In a vacuum pump's inlet valve, an oil-driven piston pulls a disc open by an 8 mm stem. This part guides the stem and separates oil below from vacuum above.

Zero is the seat face in the aluminium support, positive upwards. The support offers a 40 mm bore from 0 to +3, concentric with the cylinder; a recess 36 across and 1.9 deep under the face, with a 31×2.5 O-ring; and an M30×1.5 thread 14 deep. An oil hole opens from −14.6 down and must stay free.

The stainless stem is 7.95 mm and moves 10 mm. Its own O-ring sits between +1 and +3 when shut, −9 and −7 when open, and must never leave the guide. A return spring, 22 outside and 9 long when solid, stands on the part; the disc comes down to +18.8.

Oil at 1.7 bar, up to 80 °C. Output is 1,000 pumps a year.

A steel stem that slides for years runs well in bronze, so I turn the guide from CuSn12 in one clamping, bore and collar together.

The stem's O-ring sets the length. It sweeps from −9 to +3, and the plain 8 mm bore runs from about −10 to +6, so the ring stays inside at both ends of travel. Below that is a short lead-in, which lets the ring enter uncut. The lower end at −11 leaves the oil hole free.

A thread centres poorly, so the collar does it: 39.98 mm in the 40 mm bore. It is 6 mm high and presses the 2.5 mm O-ring into its 1.9 mm recess, a squeeze of 24%. Above it 12.8 mm is left for the open spring, which is solid at 9.

A relief under the collar lets it seat flat. Two 3 mm holes on a 25 mm circle, just outside the spring, take a pin spanner.

The model, in build123d:

```python
"""Valve guide."""

from math import cos, radians, sin, tan
from typing import NamedTuple
from build123d import *

STEM_D = 8
GUIDE_THREAD = 30
GUIDE_L = 11
GUIDE_COLLAR = 6
GUIDE_D = 40
POINT, LARGEST_DRILL = tan(radians(20)), 25  # slope of a drill's point; larger drills are flat
LEAD = tan(radians(30))  # slope of a lead-in
UP = (Align.CENTER, Align.CENTER, Align.MIN)
CUT = Mode.SUBTRACT
WAYS = {"+X": (1, 0, 0), "-X": (-1, 0, 0), "+Y": (0, 1, 0), "-Y": (0, -1, 0), "+Z": (0, 0, 1), "-Z": (0, 0, -1)}


class Holes(NamedTuple):
    """Holes of one size. how: drill, ream, flat (a milled recess) or bore (a fit); a pitch means tapped; lead: width of the lead-in."""
    name: str
    places: list
    way: str
    d: float
    depth: float
    how: str = "drill"
    pitch: float = 0
    thread: float = 0
    lead: float = 0

    @property
    def core(self):
        return self.d if self.how == "ream" else round(self.d - self.pitch + 0.01, 1)


def at(points, z):
    return [(u, v, z) for u, v in points]


def bolt_circle(d, count, start=45, x=0):
    angles = [radians(start + 360 * k / count) for k in range(count)]
    return [(x + d / 2 * cos(a), d / 2 * sin(a)) for a in angles]


def drill(table, point=POINT):
    for h in table:
        with Locations(*[Plane(p, z_dir=WAYS[h.way]) for p in h.places]):
            Cylinder(h.core / 2, h.depth, align=UP, mode=CUT)
            if h.pitch:
                Cylinder(h.d / 2, h.thread, align=UP, mode=CUT)
            if h.lead:
                Cone(h.d / 2 + h.lead, h.d / 2, h.lead / LEAD, align=UP, mode=CUT)
            if h.how == "drill" and point and h.core <= LARGEST_DRILL:
                with Locations((0, 0, h.depth)):
                    Cone(h.core / 2, 0, h.core / 2 * point, align=UP, mode=CUT)


def turned(profile):
    """A closed (radius, z) profile, revolved."""
    with BuildPart() as piece:
        with BuildSketch(Plane.XZ):
            Polygon(*profile, align=None)
        revolve(axis=Axis.Z)
    return piece.part


def make_ring(bore, outside, length):
    with BuildPart() as ring:
        Cylinder(outside / 2, length, align=UP)
        Hole(bore / 2)
    return ring.part


def groove(root, start, stop):
    add(make_ring(root, root + 20, stop - start).moved(Pos(0, 0, start)), mode=CUT)


GUIDE_R, GUIDE_LEAD = GUIDE_D / 2 - 0.01, 0.5
GUIDE_OUTSIDE = [(GUIDE_THREAD / 2 - 1.2, -GUIDE_L), (GUIDE_THREAD / 2, 1.2 - GUIDE_L), (GUIDE_THREAD / 2, 0),
                 (GUIDE_R - 0.4, 0), (GUIDE_R, 0.4), (GUIDE_R, GUIDE_COLLAR)]
GUIDE_RELIEF = (GUIDE_THREAD - 2.3, -3, 0)
GUIDE_HOLES = [Holes("pin spanner", at(bolt_circle(GUIDE_THREAD - 5, 2, 0), GUIDE_COLLAR), "-Z", 3, 3.5)]

with BuildPart() as guide:
    add(turned([(STEM_D / 2, GUIDE_LEAD / LEAD - GUIDE_L), (STEM_D / 2 + GUIDE_LEAD, -GUIDE_L), *GUIDE_OUTSIDE, (STEM_D / 2, GUIDE_COLLAR)]))
    groove(*GUIDE_RELIEF)
    drill(GUIDE_HOLES)

result = guide.part
```
